- Eight of these hold pipes, hoses and a sensor off the steel side wall of an air conditioner. That makes 16,000 a year.
- Each carries one bought P-clip with a tab 12 wide, fixed by an M4 screw and nut.
- Datum: the wall's face. Depending on the pipe, the screw's axis lies 21.7 to 49.5 from it and runs parallel to the wall.
- Bent pipes scatter by a millimetre or so, toward the wall or away from it. The farthest clip grips a pipe that runs square to the wall, and can slide along it.
- The stay is joined to the bare wall before the shell is painted, and nothing may need access from the wall's outer side afterwards.
- Some hang in damp indoor air, others in outdoor air from -30 to +55 °C.

A single piece has to serve eight places, so the clip's screw gets a long slot instead of a hole. The slot is 35 x 4.5, which lets an M4 screw sit anywhere from 19.75 to 50.25 off the wall. That covers all eight places. The farthest has only 0.75 left outward, but its clip can slide along the pipe instead.

The stay is a plain angle of 1.5 mm galvanised steel. Its 58 arm is 16 wide, so the 12 wide clip bears fully and 5.75 of metal stays on each side of the slot. The foot gives a spot-welding electrode about 20 of flat, and no fastener goes through the wall.

At 16,000 a year a progressive die pays. The free corners are rounded to 3, and the pieces are tumbled before welding and coated with the shell.

The model, in build123d:

```python
"""Pipe stay. Its foot is spot welded to the side wall; the slot takes up the scatter of a bent line."""

import math
from build123d import *

T = 1.5
TAB = 22  # spot-weld flange
CORNER = 3  # of the small stampings
CLEAR = {3: 3.4, 4: 4.5, 5: 5.5, 6: 6.6, 8: 9, 10: 11}
STAY = (58, 16)
STAY_SLOT = (35, 35)
CUT = Mode.SUBTRACT


def at_y(y):
    """Sketches lie in x and z; a positive extrusion runs toward -y."""
    return Plane.XZ.offset(-y)


def at_z(z):
    return Plane.XY.offset(z)


def bent_line(points, radii):
    """Straights through the points, with an arc at each corner."""
    points = [Vector(p) for p in points]
    edges, last = [], points[0]
    for a, b, c, r in zip(points, points[1:], points[2:], radii):
        back, on = (a - b).normalized(), (c - b).normalized()
        half = math.radians(back.get_angle(on)) / 2
        start, end = b + back * (r / math.tan(half)), b + on * (r / math.tan(half))
        crown = b + (back + on).normalized() * (r / math.sin(half) - r)
        edges += [Edge.make_line(last, start), Edge.make_three_point_arc(start, crown, end)]
        last = end
    return [*edges, Edge.make_line(last, points[-1])]


def folded(plane, points, t=T, radius=None):
    """Section of a folded sheet: the points follow one face, and the metal lies to their left."""
    radius = radius or t
    near = [Vector(p) for p in points]
    ways = [(b - a).normalized() for a, b in zip(near, near[1:])]
    lefts = [Vector(-w.Y, w.X) for w in (ways[0], *ways, ways[-1])]
    far = [p + (a + b) * (t / (1 + a.dot(b))) for p, a, b in zip(near, lefts, lefts[1:])]
    outside = [a.cross(b).Z > 0 for a, b in zip(ways, ways[1:])]
    edges = bent_line(near, [radius + t * o for o in outside]) + bent_line(far, [radius + t * (not o) for o in outside])
    with BuildSketch(plane) as section:
        make_face([*edges, Edge.make_line(near[0], far[0]), Edge.make_line(near[-1], far[-1])])
    return section.sketch


def corners_at(strip, ends, t=T):
    """The two edges through the sheet at each end of a strip."""
    through = strip.edges().filter_by(lambda edge: abs(edge.length - t) < 0.01)
    return [edge for end in ends for edge in through.sort_by_distance(end)[:2]]


reach, width = STAY
with BuildPart() as stay:
    extrude(folded(at_z(0), [(0, -TAB), (0, T), (-reach, T)]), width / 2, both=True)
    fillet(corners_at(stay, [(0, -TAB, 0), (-reach, T, 0)]), CORNER)
    with BuildSketch(at_y(T)):
        with Locations((-STAY_SLOT[0], 0)):
            SlotOverall(STAY_SLOT[1], CLEAR[4])
    extrude(amount=T, mode=CUT)

result = stay.part
```
